Outline and drilling of a robot car's controller board; the circuit is a separate task. Datum: the middle of its four screws, mm.
- M3 screws at (±10, ±10). Support studs at (±30, 0) end level with the board's underside. The plate below is 70 x 80.
- Plugs come from above, onto 12 and 6 three-pin ports and a 2 x 3 header: 0.64 square pins, pitch 2.54.
- Motor wires arrive from -y, at a six-way terminal: pitch 3.5, body 12 deep.
- The power plug arrives from +y. Its jack has leads at (0, 0), (0, 6) and (-4.7, 3), straps 2.4 wide, and its mouth 13.7 ahead of the first.
- Also a four-way DIP switch, rows 7.62 apart, and a three-pin slide switch, pitch 2.54.
- 5,000 a year, indoors.

The motor terminal and the jack go to the edges that their wires come from. The board is 1.6 mm FR4, 53.3 x 66 mm, which keeps its edges inside the two support studs.

The 12 ports line the +x edge and the 6 ports the -x edge, so plugs stand in two rows with the screws between them. The motor terminal lies at the -y edge, where a tongue adds 2.5 mm and reaches under its front. The jack's mouth stands 3.2 mm past the +y edge. The slide switch is in the corner beside the terminal, within a finger's reach.

Header pins get 1 mm holes, as a 0.64 mm square pin is 0.91 mm across its corners. The jack's straps get 2.8 mm holes. Besides the four screw holes there are four more of 3.2 mm near the edges.

The model, in build123d:

```python
"""Controller board."""

from build123d import *

M3_HOLE = 3.2
PCB = 1.6
GRID = 2.54
LAMP_SPARES = [(6.5, -3.8), (6.5, 3.8), (10, -5.5), (10, 5.5), (13.5, -3.8), (13.5, 3.8), (16.5, -GRID), (16.5, 0), (16.5, GRID)]  # for a lamp's board; not drilled in this one
BOARD_L, BOARD_W, BOARD_R, BOARD_TONGUE, BOARD_TONGUE_X, BOARD_SCREW_PITCH = 53.3, 66, 1.5, 2.5, (-24.1, 13.9), 20
UNO_HOLES = [(-24.1, 19), (24.1, 17.7), (-19, -32.5), (8.9, -32.5)]
DIGITAL_ORDER = (3, 10, 8, 4, 5, 13, 12, 6, 7, 11, 9, 2)  # the ports' numbers from -y to +y
DIGITAL_AT, DIGITAL_PORTS, ANALOG_AT, ANALOG_PORTS, ICSP_AT = (22, -4.4), len(DIGITAL_ORDER), (-20, 2.7), 6, (-19.7, -26.5)
DIP_AT = (-18.8, -16)
DIP_WAYS = 4
TERMINAL_AT = (-3, -28.4)
TERMINAL_WAYS = 6
TERMINAL_PITCH = 3.5
SWITCH_AT = (20.5, -26)
JACK_AT = (20.5, 22.5)


def row(count, pitch):
    """Evenly spaced places about 0."""
    return [(k - (count - 1) / 2) * pitch for k in range(count)]


def grid(columns, rows, pitch_x=GRID, pitch_y=GRID):
    return [(x, y) for y in row(rows, pitch_y) for x in row(columns, pitch_x)]


LEADS = {
    "socket": (grid(1, 3), 1), "photoresistor": (grid(1, 2), 0.8), "lamp": (grid(1, 2), 0.8), "sounder": (grid(1, 2, pitch_y=7.6), 0.8),
    "key": (grid(2, 2, 12.5, 5), 1.2), "trimmer": ([(1.3, -GRID), (-1.3, 0), (1.3, GRID)], 0.8), "reflex": (grid(2, 2, GRID, 5.5), 1),
    "spares": (LAMP_SPARES, 0.7),
    "digital": (grid(3, DIGITAL_PORTS), 1), "analog": (grid(3, ANALOG_PORTS), 1), "icsp": (grid(3, 2), 1), "dip": (grid(2, DIP_WAYS, 3 * GRID), 0.8),
    "terminal": (grid(TERMINAL_WAYS, 1, TERMINAL_PITCH), 1.2), "switch": (grid(3, 1), 1), "jack": ([(0, 0), (0, 6), (-4.7, 3)], 2.8),
}
CONTROLLER_PARTS = {"digital": DIGITAL_AT, "analog": ANALOG_AT, "icsp": ICSP_AT, "dip": DIP_AT, "terminal": TERMINAL_AT, "switch": SWITCH_AT, "jack": JACK_AT}
BOARD_SCREWS = grid(2, 2, BOARD_SCREW_PITCH, BOARD_SCREW_PITCH)


def lead_holes(parts):
    """The plated holes of a board's through-hole parts."""
    with BuildSketch(mode=Mode.PRIVATE) as holes:
        for name, at in parts.items():
            with Locations(at), Locations(*LEADS[name][0]):
                Circle(LEADS[name][1] / 2)
    return holes.sketch


def controller_outline():
    front, back = BOARD_TONGUE_X
    with BuildSketch(mode=Mode.PRIVATE) as outline:
        RectangleRounded(BOARD_L, BOARD_W, BOARD_R)
        with Locations((0, -BOARD_W / 2)):
            Polygon((front, 0), (front + BOARD_TONGUE, -BOARD_TONGUE), (back - BOARD_TONGUE, -BOARD_TONGUE), (back, 0), align=None)
    return outline.sketch


outline = controller_outline()
screws = BOARD_SCREWS + UNO_HOLES
parts = CONTROLLER_PARTS

with BuildPart() as board:
    with BuildSketch():
        add(outline)
        with Locations(*screws):
            Circle(M3_HOLE / 2, mode=Mode.SUBTRACT)
        add(lead_holes(parts), mode=Mode.SUBTRACT)
    extrude(amount=PCB)

result = board.part
```
